Please design the cover that closes the front of a drone's body over its flight electronics.

Datum: ground, centreline and payload centre; x forward, z up.
- Side plates: outer faces at y ±56.5, ending at x 277, from z 393 to 476.
- M3 threads on each side at (x, z): (131, 471), (175, 471), (258, 463), (260, 425).
- Battery hatch: ends at x 110 down to z 484; below that, its front edge runs back to x 100 at z 480 and x 92 at z 472. Continue its section: flat top at z 490 to y ±48, then corners at (52, 484) and (59, 480).
- The hatch turns 99° about a cross axis at x 104.5, z 484.5, and then leans on this cover's rear edge.
- Arm hinges stand out from both sides between x 118 and 212, with their plates' top at z 464.

Rain and the air of forward flight must not reach the electronics behind x 277. Keep the nose within x 360. It must come off for service. 100 a year.

A faceted shell with side openings and an inner wall would need a mould with slides. At 100 a year I sinter it in PA12 and paint it. The walls are 2 mm.

The shell starts 1 mm ahead of the hatch and keeps its section up to the nose, where it tapers and drops 2 mm. Relief cut about the hatch's axis lets the hatch swing. The lower edge steps up and arches over the arm hinges, so the cover slides on from the front with the arms in place.

A baffle 1.4 mm thick fills the whole section at x 277.5, just ahead of the side plates. Six louvre slots, 7 mm high, open only into the chamber before it. Water that enters there leaves through two 4 mm holes in the floor.

The gill in each cheek is a blind recess: its cut starts at y 58.8, which leaves 2 mm of wall behind it. Cut right through, it would get round the baffle, for it runs from x 254 to 284 and would open on the 0.5 mm gap between side plate and baffle, where rain and air could reach the electronics.

Eight M3 screws hold the cover from the sides, with counterbored seats 2.5 mm outside the plates. The skirts clear the plates by 0.3 mm.

The part in CadQuery (millimetres):

```python
"""Nose cover."""

import cadquery as cq

CLEAR = {2.5: 2.9, 3: 3.4, 4: 4.5, 5: 5.5}
FRONT_Z = 439
BLOCK_H = 45
SHEET, SIDE_T = 2.5, 2
INNER = 54.5
OUTER = INNER + SIDE_T
YOKE_TOP = FRONT_Z + BLOCK_H / 2 + SHEET
CHIN_Z = 393
PLATE_NOSE = 277
TOP, SKIN = 490, 2
CROWN_Y, CREASE, SHOULDER_Y, SHOULDER_Z = 48, (52, 484), 59, 480
SKIRT_IN = OUTER + 0.3
BULGE_Y = 62
HATCH_FRONT = 110
SEAM = 1
HATCH_SKIRT = 472
HATCH_PIN = (104.5, 484.5)
NOSE_KNEE, NOSE_TIP, NOSE_CHIN, NOSE_TAPER, NOSE_DROP = 288, 332, 299, 21, 2
CHEEK = [(256, CHIN_Z), (NOSE_KNEE, CHIN_Z), (NOSE_KNEE, 476), (240, 476), (247, 460), (250, 413)]
LOUVRES, LOUVRE_H, LOUVRE_DEPTH = (409, 420, 431, 442, 453, 464), 7, 4.5
BAFFLE_X, BAFFLE_T, NOSE_DRAINS = PLATE_NOSE + 0.5, 1.4, [(284, -35), (284, 35)]  # keeps rain and ram air off the flight controller
SKIRT_PAD, SKIRT_PAD_Y = [(114, 479), (127, 463), (180, 463), (195, 479)], 60.4
ARCH, ARCH_BEVEL = [(178, 464.5), (191, 472.5), (235, 472.5), (246, 460)], 5
GILL = [(254, 435), (268, 454), (284, 462), (279, 466), (265, 459), (256, 446)]
NOSE_SCREWS, CHEEK_SCREWS = [(131, 471), (175, 471)], [(258, 463), (260, 425)]
SCREW_SEAT = OUTER + 2.5
DRAIN_D = 4


def both_sides(half):
    """A half outline on +y, completed by its mirror image."""
    return half + [(x, -y) for x, y in half[::-1]]


def canopy(x, bottom, inside=False, drop=0, narrow=0):
    """The faceted section that this cover shares with the hatch, or the room in it."""
    if inside:
        half = [(SKIRT_IN, bottom - 1), (SKIRT_IN, SHOULDER_Z - 1.2), (CREASE[0] - 1.4, CREASE[1] - 1.6), (CROWN_Y - 1, TOP - SKIN)]
    else:
        half = [(SHOULDER_Y, bottom), (SHOULDER_Y, SHOULDER_Z), CREASE, (CROWN_Y, TOP)]
    half = half[:1] + [(y, z - drop) for y, z in half[1:]]
    corners = [(y - narrow, z) for y, z in half] + [(narrow - y, z) for y, z in half[::-1]]
    return cq.Workplane("YZ", origin=(x, 0, 0)).polyline(corners).close()


def flank(corners, y=0):
    """An outline in the side view, at y."""
    return cq.Workplane("XZ", origin=(0, y, 0)).polyline(corners).close()


def ruled_loft(*sections):
    """A solid with straight sides from section to section."""
    return cq.Workplane(obj=cq.Solid.makeLoft([section.val() for section in sections], True))


def cut_screw_seats(body, places, floor=SCREW_SEAT, head=7):
    """Clearance holes with counterbores in both flanks."""
    for s in (1, -1):
        for d, start in ((CLEAR[3], INNER), (head, floor)):
            body = body.cut(
                cq.Workplane("XZ", origin=(0, s * start, 0)).pushPoints(places).circle(d / 2).extrude(-s * (100 - start))
            )
    return body


HATCH_SEAM = [(HATCH_FRONT, TOP + 5), (HATCH_FRONT, CREASE[1]), (HATCH_FRONT - 10, SHOULDER_Z), (HATCH_FRONT - 18, HATCH_SKIRT)]


def nose_form(inside):
    wall = SKIN if inside else 0
    low = CHIN_Z + 1.5 * wall
    knee = canopy(NOSE_KNEE - wall / 2, low, inside)
    tip = canopy(NOSE_TIP + 2 - wall / 2, low, inside, NOSE_DROP, narrow=NOSE_TAPER)
    form = knee.extrude(-(NOSE_KNEE - HATCH_FRONT + 25 + wall)).union(ruled_loft(knee, tip))
    if not inside:
        crest = [(min(x, NOSE_KNEE - 5), min(z, 473)) for x, z in CHEEK]
        pad_crest = [(min(max(x, 120), 189), min(z, 476)) for x, z in SKIRT_PAD]
        for s in (1, -1):
            form = form.union(ruled_loft(flank(CHEEK, s * (SHOULDER_Y - 0.5)), flank(crest, s * BULGE_Y)))
            form = form.union(ruled_loft(flank(SKIRT_PAD, s * (SHOULDER_Y - 0.5)), flank(pad_crest, s * SKIRT_PAD_Y)))
    # the raked front, from chin to tip
    normal = cq.Vector(TOP - NOSE_DROP - CHIN_Z, 0, NOSE_CHIN - NOSE_TIP).normalized()
    origin = cq.Vector(NOSE_TIP, 0, TOP - NOSE_DROP) - normal * wall
    front = cq.Workplane(cq.Plane(origin, (0, 1, 0), normal)).rect(400, 400).extrude(100)
    return form.cut(front)


pin_x, pin_z = HATCH_PIN
cover = nose_form(False).cut(nose_form(True))

seam = [(x + SEAM, z - SEAM / 2) for x, z in HATCH_SEAM]
skirt = [(117, HATCH_SKIRT - 0.5), (128, YOKE_TOP + 0.5), *ARCH, (249, 413), (255.5, CHIN_Z - 1), (340, CHIN_Z - 1), (340, TOP + 5)]
cover = cover.intersect(flank(seam + skirt).extrude(70, both=True))
cover = cover.cut(cq.Workplane("XY").box(60, 2 * SKIRT_IN, 10).translate((BAFFLE_X - 30, 0, CHIN_Z)))

swing = [(0, BULGE_Y), (6.1, BULGE_Y), (6.1, CROWN_Y + 4.3), (8.1, CROWN_Y + 1)]
cover = cover.cut(
    cq.Workplane("XY", origin=(pin_x, 0, pin_z))
    .polyline(both_sides(swing))
    .close()
    .revolve(360, (0, 0, 0), (0, 1, 0))
)  # room for the hatch to swing

for z in LOUVRES:
    face = NOSE_CHIN + (NOSE_TIP - NOSE_CHIN) * (z - CHIN_Z) / (TOP - NOSE_DROP - CHIN_Z)
    cover = cover.cut(
        cq.Workplane("XY", origin=(face - LOUVRE_DEPTH, 0, z)).box(20, 2 * BULGE_Y, LOUVRE_H, centered=(False, True, True))
    )

bevel = [ARCH[0], *[(x, z + ARCH_BEVEL) for x, z in ARCH[1:3]], ARCH[3]]
for s in (1, -1):
    cover = cover.cut(flank(GILL, s * (SKIRT_IN + SKIN)).extrude(-20 * s))  # blind: a gill cut through would let rain in behind the baffle
    cover = cover.cut(ruled_loft(flank(ARCH, s * (SKIRT_IN + 1)), flank(bevel, s * SHOULDER_Y), flank(bevel, s * (BULGE_Y + 1))))

cover = cover.union(canopy(BAFFLE_X, CHIN_Z + 1.5 * SKIN, inside=True).extrude(BAFFLE_T))
cover = cover.cut(cq.Workplane("XY", origin=(0, 0, CHIN_Z)).pushPoints(NOSE_DRAINS).circle(DRAIN_D / 2).extrude(SKIN))
cover = cut_screw_seats(cover, CHEEK_SCREWS, head=9)
cover = cut_screw_seats(cover, NOSE_SCREWS)

result = cover
```
